- Joins a hoist's load pawl, inside the brake chamber, to a thumb lever outside; all three turn together by 9°.
- Distances in mm along the shaft from the lever's outer face.
- Lever: 12 bore, 0 to 10.5, with a 3 mm cross hole at 5.25.
- Housing: 12 bore, 11 to 37, with a 1 mm lead-in at its inner end. Rain must not pass along it.
- Pawl: 12 bore, 38 to 45.5, with a 3 mm cross hole at 41.75, in line with the lever's.
- Cover: blind 12 bore, 56 to 62.5.
- The pawl pushes with 3.4 kN, 20° off square to the cross holes.
- 3,000 a year.

The pawl sits close to the housing's bore, so most of its push goes straight in there. The cover takes about 1 kN, which at 17 mm bends the shaft by 17 N m. On 11.9 mm diameter that is about 100 MPa, an easy load for 42CrMo4 as bar. The cross hole at the pawl lies near the neutral axis of this bending and costs little strength.

The shaft is one plain diameter, 11.9 mm, so it turns freely in the 12 mm bores and can be slid through from the chamber side. At 61.5 mm long it stops 1 mm short of the cover's blind end.

Rain is stopped by a 9 × 1.5 O-ring in a groove 25 mm from the lever's end, well inside the housing's bore. The groove is 9.4 mm across at its floor, a light squeeze that lets the pawl's spring turn the shaft back. Ends are chamfered by 0.5 mm. Turned from bar, cross drilled and zinc plated.

The model, in CadQuery:

```python
"""Pawl shaft, along Y. The lever's outer face, the brief's zero, is at Y = 5."""

import cadquery as cq

FLANGE_Y = 40
DISC_T = 3
RATCHET_T = 7.5
RATCHET_Y = FLANGE_Y + DISC_T
SQUEEZE = 0.13
PAWL_SHAFT_D = 12
PAWL_PLAY = 0.1
PAWL_SHAFT_Y, PAWL_RING, PAWL_RING_Y = (5, 66.5), (9, 1.5), 30
LEVER_T = 10.5
PIN_D, PAWL_PINS = 3, (PAWL_SHAFT_Y[0] + LEVER_T / 2, RATCHET_Y + RATCHET_T / 2)


def bar(d, y0, y1):
    """A round bar along Y."""
    return cq.Workplane("XZ", origin=(0, y0, 0)).circle(d / 2).extrude(y0 - y1)


def ring(d, outer, y0, y1):
    return cq.Workplane("XZ", origin=(0, y0, 0)).circle(outer / 2).circle(d / 2).extrude(y0 - y1)


def ring_groove(d, cord, y):
    """Floor diameter and both walls of the groove for an O-ring in a bore d, squeezed lightly so that it turns easily."""
    return d - 2 * cord * (1 - SQUEEZE), y - cord * 2 / 3, y + cord * 2 / 3


shaft = bar(PAWL_SHAFT_D - PAWL_PLAY, *PAWL_SHAFT_Y).edges("%CIRCLE").chamfer(0.5)
d, y0, y1 = ring_groove(PAWL_SHAFT_D, PAWL_RING[1], PAWL_RING_Y)
shaft = shaft.cut(ring(d, PAWL_SHAFT_D, y0, y1))
cross_holes = (
    cq.Workplane("YZ")
    .pushPoints([(y, 0) for y in PAWL_PINS])
    .circle(PIN_D / 2)
    .extrude(15, both=True)
)

result = shaft.cut(cross_holes)
```
